Earth leads join our nitrogen cabinet at one terminal on the roof. Design that terminal. It must take at least four bare-ended leads up to 4 mm thick, each of which can be fitted or released alone with a hand tool.

It sits on a flat plastic roof 6 mm thick, near the right rear corner. Two M3 x 12 screws come up from inside the cabinet, each through a 2 mm metal washer and the roof, and hold it down. They are 24.6 mm apart on a line parallel to the rear edge and 26 mm ahead of it; the right-hand one is 32.7 mm from the right edge. These screws also bring the charge from the roof's inner face, so they need metal contact.

Currents are only those of static discharge. It is used indoors at 0 to 40 °C and wiped with diluted isopropanol. Quantity: 400 a year.

Four leads are asked for; this bar takes five. It is brass C360, which conducts and cuts cleanly, sawn from 12 x 12 mm bar to 42 mm and then drilled and tapped. At 400 a year that needs no tooling beyond stock drills and taps.

Each lead enters its own 4.5 mm cross bore, which passes a 4 mm lead with 0.5 mm to spare. An M4 screw from above clamps it, so one lead can be changed without loosening the rest. The screw has 3.75 mm of thread above the bore. Its drilled hole stops just short of the bore's floor, so the wire is pressed on unbroken metal.

The bores are 8.2 mm apart, leaving 3.7 mm between them. The two M3 fixing holes rise from below into those webs, three pitches or 24.6 mm apart. They are tapped 5 mm deep, and the roof screws reach 12 - 6 - 2 = 4 mm into them.

The part in FreeCAD (millimetres):

```python
"""Ground bar, from the middle of its underside, which lies on the roof: x to the cabinet's right, y to its rear, z up."""

import math
import FreeCAD as App
import Part
from FreeCAD import Vector

BAR_L = 42
BAR_W = 12
BAR_H = 12
BAR_WAYS, BAR_PITCH, BAR_BORE, BAR_BORE_Z, BAR_TAP, BAR_DRILL = 5, 8.2, 4.5, 6, 6.1, 7.2  # the tapped hole ends above the wire's floor
BAR_XS = [(k - (BAR_WAYS - 1) / 2) * BAR_PITCH for k in range(BAR_WAYS)]
BAR_FEET = [(s * 1.5 * BAR_PITCH, -2.5) for s in (-1, 1)]
POINT = 1 / math.tan(math.radians(59))


def blind_hole(d, depth, thread, thread_depth):
    """What a twist drill, and a tap after it, take out below z = 0."""
    down = Vector(0, 0, -1)
    drill = Part.makeCylinder(d / 2, depth, Vector(0, 0, 0), down)
    point = Part.makeCone(d / 2, 0, d / 2 * POINT, Vector(0, 0, -depth), down)
    tap = Part.makeCylinder(thread / 2, thread_depth, Vector(0, 0, 0), down)
    return drill.multiFuse([point, tap]).removeSplitter()


BAR_FOOT_TAP = (2.5, 7, 3, 5)

bar = Part.makeBox(BAR_L, BAR_W, BAR_H, Vector(-BAR_L / 2, -BAR_W / 2, 0))

for x in BAR_XS:
    bore = Part.makeCylinder(BAR_BORE / 2, BAR_W + 2, Vector(x, -BAR_W / 2 - 1, BAR_BORE_Z), Vector(0, 1, 0))
    bar = bar.cut(bore)

screw_hole = blind_hole(3.3, BAR_DRILL, 4, BAR_TAP)
for x in BAR_XS:
    bar = bar.cut(screw_hole.translated(Vector(x, 0, BAR_H)))

foot_hole = blind_hole(*BAR_FOOT_TAP).rotated(Vector(0, 0, 0), Vector(1, 0, 0), 180)
for x, y in BAR_FEET:
    bar = bar.cut(foot_hole.translated(Vector(x, y, 0)))

result = bar.removeSplitter()
Part.show(result)
```
